Four of these connect the button cells of a toy, 800,000 a year. Each must suit either pole and press with at least 1 N.

Datum: top of the battery box's roof, x from the middle of a bay. The roof is 1.2 thick. Two pegs, 1.2 across and 1.1 high, stand on it at x 2.8, 4.6 apart. A slot through it, 3.6 wide, runs from x 4.8 to 6.65.

The cell's end face stands at x 5.4, its axis 7.2 below the datum. The minus cap is 9 across. Behind the face, a niche 4.2 wide reaches to x 6.9, and from 9.7 below the datum on to about 7.7, there 3.6 wide. Cells are pushed in from below and must not catch on an edge.

A cover presses on the contact 0.2 above the roof, at x 3.6 to 4.8. A thin lead is soldered on first. Current stays under 0.1 A.

One strip can be tag, spring and contact at once. It is 0.2 mm spring steel, stamped and formed, then nickel plated for the contact and the solder.

The tag is 3.8 × 7.4 mm, with two 1.3 mm holes over the pegs. The cover holds it down, so it needs no fastener. Its inner end leaves room for the lead.

The leaf, 3 mm wide, bends down through the slot with a 0.8 mm inside radius. With cells in, it leans 8° toward the cell and touches it near the axis, so it meets the cap as well as the can. Stamped to that angle, it would only touch the cell and press with 0 N. So the first bend turns by 104° instead of 98°: free, as the program draws it, the leaf leans 14° and reaches about 0.67 mm further in. Its kink then stands at x 4.73, just inside the slot's edge at 4.8. So the contact is lowered about 0.1 mm further out, and moves back over the pegs once the kink is below the roof.

Taken as straight, its stiffness is 3 × 200,000 × 0.002 / 7.3³ = 3 N/mm, and the bend above gives as well. So 1 N takes 0.3 to 0.5 mm, at 7.3 / 0.02 = 365 MPa. The 0.67 mm of the 14° leaf give 1.3 to 2 N, at up to about 750 MPa, which hardened spring strip bears. Below the contact point the leaf kinks back by 40°. The tip lies behind the cell's face, and a cell coming from below slides up the slope.

CAD program (build123d, mm):

```python
"""Cell contact. A tag that lies on the cell box, with a spring leaf down into the bay; z = 0 is its underside. Drawn free, as stamped; the cells press the leaf back. Its lead is soldered on before it is fitted."""

import math
from build123d import *

RIB = 1.2  # inner walls
FIT = 0.1  # between pieces that locate each other
FLOOR_Z = 2.5
FLOOR_TOP = FLOOR_Z + RIB
CELL_D = 11.6
CELL_H = 5.4
CELL_Z = FLOOR_TOP + 2 * FIT + CELL_D / 2
CEILING_Z = CELL_Z + CELL_D / 2 + 2 * FIT
ROOF_Z = CEILING_Z + RIB
STRIP_T, STRIP_R = 0.2, 0.8
BAR_X = (1, 4.8)
BAR_L = 7.4
BAR_PEG_D = 1.2
BAR_PEGS = (2.8, 4.6)
LEAF_W = 3
LEAF_LEAN = 8  # degrees, with cells in
LEAF_FREE = 6  # degrees by which the free leaf leans further, for its push on the cell
LEAF_KINK = 40
LEAF_TIP = 3


def leaf_sizes():
    """Where the leaf's first bend starts, and its straight length down to the kink that touches the cell; both from its place with cells in."""
    lean, mid = math.radians(LEAF_LEAN), STRIP_R + STRIP_T
    straight = (ROOF_Z - STRIP_R - mid * math.sin(lean) - STRIP_R * math.sin(lean) - CELL_Z) / math.cos(lean)
    return CELL_H + mid - (mid + STRIP_R) * math.cos(lean) + straight * math.sin(lean), straight


start, straight = leaf_sizes()
radius = STRIP_R + STRIP_T / 2
with BuildPart() as contact:
    with BuildSketch():
        with Locations((sum(BAR_X) / 2, 0)):
            RectangleRounded(BAR_X[1] - BAR_X[0], BAR_L, 0.5)
        with Locations((BAR_PEGS[0], 0)), GridLocations(0, BAR_PEGS[1], 1, 2):
            Circle((BAR_PEG_D + FIT) / 2, mode=Mode.SUBTRACT)
    extrude(amount=STRIP_T)
    with BuildSketch(Plane.XZ):
        with BuildLine():
            flat = Line((BAR_X[1], STRIP_T / 2), (start, STRIP_T / 2))
            bend = JernArc(flat @ 1, flat % 1, radius, -90 - LEAF_LEAN - LEAF_FREE)
            leaf = PolarLine(bend @ 1, straight, direction=bend % 1)
            kink = JernArc(leaf @ 1, leaf % 1, radius, LEAF_KINK)
            PolarLine(kink @ 1, LEAF_TIP, direction=kink % 1)
        trace(line_width=STRIP_T)
    extrude(amount=LEAF_W / 2, both=True)

result = contact.part
```
